A small stepper motor turns a filter wheel that hangs below it, and this part joins the two. From the wheel's upper face as datum, the motor's 5 mm shaft ends 3.8 mm below and the motor's front boss is 14.2 mm above. The shaft has a flat 2 mm from its centre, from its end to 12.2 mm above the datum. The wheel is 5 mm thick, with a 10 mm centre hole and three 3.4 mm holes on a 21 mm circle, and weighs 0.21 kg with its filters. It must run true, never slip in its 72 degree steps, and come off the shaft with a key from the side. The chamber is dry and dark. 300 a year are made.

All the working faces are round and share one axis, so the hub is turned from 6061 bar in one piece, with a reamed 5 mm bore, and anodised black.

A spigot 9.9 mm across and 3 mm long centres the wheel with 0.1 mm of play. It ends inside the wheel's thickness. The flange is 28 mm across and 5 thick, and takes three M3 threads, so that 10 mm screws from below pass the wheel and fill the thread. On the 21 mm circle the threads keep 2 mm of metal to the flange's edge and clear the body.

The body is 14 mm across and rises 13 mm, which leaves 1.2 mm to the motor's boss. An M3 set screw 9 mm up meets the shaft's flat, so the wheel cannot slip round. The flat is open at the shaft's end, so the screw's grip alone carries the 0.21 kg. From the body's surface to the flat is 7 - 2 = 5 mm, so a 5 mm set screw ends flush.

The part in CadQuery (millimetres):

```python
"""Wheel hub."""

from math import cos, radians, sin
import cadquery as cq

HUB_D, HUB_L, HUB_FLANGE_D, HUB_FLANGE_T, SPIGOT_D, SPIGOT_L, SHAFT_D, SET_Z = 14, 13, 28, 5, 10, 3, 5, 9
SPIGOT_PLAY = 0.1
HUB_SCREWS = [(10.5 * cos(radians(a)), 10.5 * sin(radians(a))) for a in (60, 180, 300)]

result = (
    cq.Workplane("XY")
    .circle(HUB_FLANGE_D / 2)
    .extrude(HUB_FLANGE_T)
    .faces(">Z")
    .workplane()
    .circle(HUB_D / 2)
    .extrude(HUB_L - HUB_FLANGE_T)
    .faces("<Z")
    .workplane()
    .circle((SPIGOT_D - SPIGOT_PLAY) / 2)
    .extrude(SPIGOT_L)
    .faces(">Z")
    .workplane()
    .hole(SHAFT_D)
    .faces(">Z")
    .workplane(origin=(0, 0, 0))
    .pushPoints(HUB_SCREWS)
    .hole(3)  # M3
    .cut(cq.Workplane("YZ", origin=(0, 0, SET_Z)).circle(3 / 2).extrude(HUB_D))  # M3
)
```
